The thin plastic side panel of a small helicopter needs a foothold on the floor plate near its rear right corner. Please design the block that joins the two.

Measure from the ground under the mast, x forward, y left, z up. The floor's top face is at z 308, and it has a 3.4 mm hole at x -362, y -114. The panel is 1.5 mm ASA. Its inner face curves outward as it rises, from about y -140 at z 308 to about y -158 at z 338; take the exact surface from the body lines. The panel has a 3.4 mm hole at x -362, z 328. Both holes take 2.9 mm tapping screws, 13 mm long.

The panel comes off for service, and the block stays with it. It sees air loads, handling and vibration, outdoors. We need 40 a year.

One face has to follow a doubly curved panel and the other a flat floor. At 40 a year that is a job for the printer: the curved face costs nothing extra and there is no tool. I print it in ASA, the panel's own material, so that one adhesive suits both and they grow alike in the sun.

The block is 22 mm long and 30 mm high, and reaches from y -105 out to the panel. Its curved face stays 0.08 mm off the panel for the glue, and its whole area carries the joint.

Two pilot holes of 2.3 mm take the tapping screws. One goes 13 mm up from the foot at y -114, with 9 mm of plastic between its axis and the inner side. The other enters square to the panel at z 328, and backs up the glue against peeling. They end well apart.

CAD program (build123d, mm):

```python
"""Right rear lug."""

import functools
import math
from bisect import bisect
from build123d import *

WALL = 1.5
BOND = 0.08
DRAFT = 4
HULL = [  # x, height of the back, height and half width of the crease, half widths of waist, flank and belly, height of the belly, fullness
    (-1720, 584, 557, 18, 16, 14, 10, 540, 2.0),
    (-1640, 584, 551, 32, 30, 27, 21, 506, 2.0),
    (-1560, 583, 548, 36, 34, 31, 26, 493, 1.9),
    (-1150, 583, 544, 41, 38, 35, 29, 490, 1.7),
    (-900, 584, 540, 48, 43, 39, 31, 487, 1.5),
    (-800, 587, 537, 55, 48, 44, 35, 474, 1.5),
    (-700, 591, 532, 68, 60, 57, 47, 437, 1.5),
    (-600, 598, 525, 87, 78, 80, 66, 390, 1.6),
    (-500, 607, 517, 114, 106, 119, 96, 342, 1.7),
    (-410, 615, 508, 142, 134, 163, 128, 294, 1.8),
    (-320, 623, 497, 161, 148, 175, 136, 281, 1.9),
    (-170, 634, 469, 177, 160, 178, 138, 279, 2.0),
    (0, 634, 438, 185, 168, 174, 132, 279, 2.1),
    (130, 625, 412, 185, 173, 166, 126, 280, 2.1),
    (270, 591, 381, 172, 164, 153, 116, 283, 2.1),
    (420, 538, 364, 142, 136, 126, 96, 283, 2.1),
    (550, 473, 355, 99, 94, 86, 66, 285, 2.1),
    (630, 426, 354, 63, 58, 52, 40, 299, 2.0),
    (680, 393, 357, 36, 32, 27, 19, 323, 2.0),
    (716, 371, 362, 10, 9, 8, 5, 352, 2.0),
]
PYLON = [(-204, 0, 28), (-190, 8, 31), (-176, 30, 36), (-160, 35, 44), (-120, 34, 55), (-40, 34, 63), (40, 36, 63),
         (90, 39, 54), (120, 38, 46), (160, 25, 42), (215, 9, 40), (280, 0, 40)]  # x, rise over the back, half width
STATIONS = [-1720, -1690, -1660, -1630, -1595, -1555, *range(-1500, -960, 70), *range(-950, -560, 40), *range(-560, -259, 30),
            -240, -224, -212, *range(-204, -150, 7), -146, -134, -118, -98, *range(-75, 330, 25), *range(350, 640, 30), 645, 665, 682, 696, 707, 716]
SKIRT_SCREW = (-362, 328)
LUGS_X, LUG_LONG, LUG_WIDE, LUG_HIGH, LUG_Y = (SKIRT_SCREW[0], 200), 22, 18, 30, 114
TAPPING_PILOT = 2.3
FLOOR_Z = 306.5
FLOOR_T = 1.5
BEAM_Z = FLOOR_Z + FLOOR_T
UNDER = (Align.CENTER, Align.CENTER, Align.MAX)
Z = Vector(0, 0, 1)


def facing(point, way):
    """A place whose z points along way: out of a hole, or toward a screw's head."""
    return Location(Plane(Vector(point), z_dir=Vector(way)))


def polar(radius, angle, z=0):
    return Vector(radius * math.cos(math.radians(angle)), radius * math.sin(math.radians(angle)), z)


def holes(places, d, depth):
    with Locations(*places):
        Cylinder(d / 2, depth, align=UNDER, mode=Mode.SUBTRACT)


def block(xs, ys, zs, mode=Mode.ADD):
    with Locations((sum(xs) / 2, sum(ys) / 2, sum(zs) / 2)):
        Box(abs(xs[1] - xs[0]), abs(ys[1] - ys[0]), abs(zs[1] - zs[0]), mode=mode)


def between(rows, x):
    """The row at x, on curves that pass through the given rows and never overshoot them."""
    x = min(max(x, rows[0][0]), rows[-1][0])
    k = min(bisect([r[0] for r in rows], x), len(rows) - 1) - 1
    rate = lambda i: [(b - a) / (rows[i + 1][0] - rows[i][0]) for a, b in zip(rows[i], rows[i + 1])]
    slope = lambda i: [2 * p * q / (p + q) if p * q > 0 else 0 for p, q in zip(rate(max(i - 1, 0)), rate(min(i, len(rows) - 2)))]
    h = rows[k + 1][0] - rows[k][0]
    t = (x - rows[k][0]) / h
    return [(1 + 2 * t) * (1 - t) ** 2 * a + t * (1 - t) ** 2 * h * p + t * t * (3 - 2 * t) * b + t * t * (t - 1) * h * q
            for a, b, p, q in zip(rows[k], rows[k + 1], slope(k), slope(k + 1))][1:]


def hull_points(x):
    """Control points (y, z) of the left half's section: over pylon and back to the crease, then by waist and flank to the belly."""
    back, crease, wide, waist, flank, bilge, belly, full = between(HULL, x)
    rise, pylon = between(PYLON, x)
    pylon, lean, high, low = min(pylon, 0.34 * wide), math.tan(math.radians(DRAFT)), back - crease, crease - belly
    roof = lambda y: crease + (high - lean * y) * (1 - (y / wide) ** full) ** 0.8
    cap = lambda y, share: (y, roof(y) + share * (rise + (back - lean * y - roof(y)) * min(1, rise / 30)))
    foot = 1.2 * pylon
    upper = [cap(0, 1), cap(0.5 * pylon, 1), cap(0.85 * pylon, 1), cap(1.02 * pylon, 0.95), cap(1.08 * pylon, 0.4)]
    upper += [cap(foot + (wide - foot) * share, 0) for share in (0, 0.18, 0.45, 0.72, 0.9)]
    corner, under = Vector(wide, crease), (waist, crease - 0.28 * low)
    beside = lambda p: tuple(corner + (Vector(p) - corner) * min(0.5, 9 / (Vector(p) - corner).length))[:2]
    lower = [under, (flank, crease - 0.55 * low), ((2 * flank + bilge) / 3, crease - 0.8 * low)]
    return upper + [beside(upper[-1]), (wide, crease), beside(under)] + lower + [(bilge * s, belly + lean * bilge * s) for s in (1, 0.75, 0.35, 0)]


def hull_curve(x, inset, count=None, side=1):
    """The section at x of a surface that lies inset under the skin; count keeps only so many control points from the top."""
    here, ahead, behind, points = hull_points(x), hull_points(x + 2), hull_points(x - 2), []
    step = min(x + 2, HULL[-1][0]) - max(x - 2, HULL[0][0])
    for k, (y, z) in enumerate(here):
        near = [Vector(p) for p in here[max(k - 1, 0):k + 2]]
        legs = [(b - a).normalized() for a, b in zip(near, near[1:])]
        along = (legs[0] + legs[-1]).normalized()
        out = Vector(-along.Y, along.X)
        move = inset * math.hypot(1, out.dot(Vector(ahead[k]) - Vector(behind[k])) / step) / along.dot(legs[0]) ** 0.5
        points.append((x, side * (y - out.X * move) if y else 0, z - out.Y * move))
    points = points[:count]
    spans = len(points) - 3
    return Edge.make_bspline(points, [0] * 3 + list(range(spans + 1)) + [spans] * 3, 3)


def stations(x0, x1):
    return STATIONS[max(bisect(STATIONS, x0) - 3, 0):bisect(STATIONS, x1) + 2]


def closed(*edges):
    """A wire from curves that run the same way, with straight lines across their ends."""
    first, last = edges[0], edges[-1]
    if len(edges) == 1:
        return Wire([first, Edge.make_line(first @ 1, first @ 0)])
    return Wire([first, Edge.make_line(first @ 1, last @ 1), last, Edge.make_line(last @ 0, first @ 0)])


def core(xs, inset):
    """What lies inside the left half, inset under the skin."""
    return Solid.make_loft([closed(hull_curve(x, inset)) for x in xs])


@functools.cache
def seat_on(start, ray, inset, side, reach):
    """The place square to the skin, where a ray meets it, at which a flat head of radius reach bears on the surface inset under it; from inside, if reach is negative."""
    x = start[0]
    outer, bearing = [Shell.make_loft([Wire([hull_curve(s, depth)]) for s in stations(x - 40, x + 40)]).faces()[0] for depth in (0, inset)]
    hit = lambda face, point, way: min((p for p, _ in face.find_intersection_points(Axis(point, way))), key=lambda p: (p - Vector(point)).length)
    point = hit(outer, start, ray)
    way = outer.normal_at(point)
    way *= -math.copysign(1, way.dot(Vector(ray)))
    rim = [(facing(point, way) * Pos(polar(r, a))).position for r in (reach, 0.6 * reach) for a in range(0, 360, 45)]
    point += way * (max if reach > 0 else min)((hit(bearing, p, way) - point).dot(way) for p in rim)
    return facing((point.X, side * point.Y, point.Z), (way.X, side * way.Y, way.Z))


def on_skin(x, z, inset=0, side=1, reach=3.8):
    return seat_on((x, 250, z), (0, -1, 0), inset, side, reach)


def right(make, *sizes):
    """The right-hand piece of a pair."""
    left = make(*sizes)
    with BuildPart() as piece:
        add(left)
        mirror(about=Plane.XZ, mode=Mode.REPLACE)
    return piece.part


def make_lug(x):  # bonded into the centre shell and screwed to the floor
    room = core(stations(x - LUG_LONG, x + LUG_LONG), WALL + BOND)
    with BuildPart() as lug:
        block((x - LUG_LONG / 2, x + LUG_LONG / 2), (LUG_Y - LUG_WIDE / 2, 200), (BEAM_Z, BEAM_Z + LUG_HIGH))
        add(room, mode=Mode.INTERSECT)
        holes([facing((x, LUG_Y, BEAM_Z), -Z)], TAPPING_PILOT, 13)
        if x == SKIRT_SCREW[0]:
            holes([on_skin(*SKIRT_SCREW)], TAPPING_PILOT, 13)
    return lug.part


result = right(make_lug, LUGS_X[0])
```
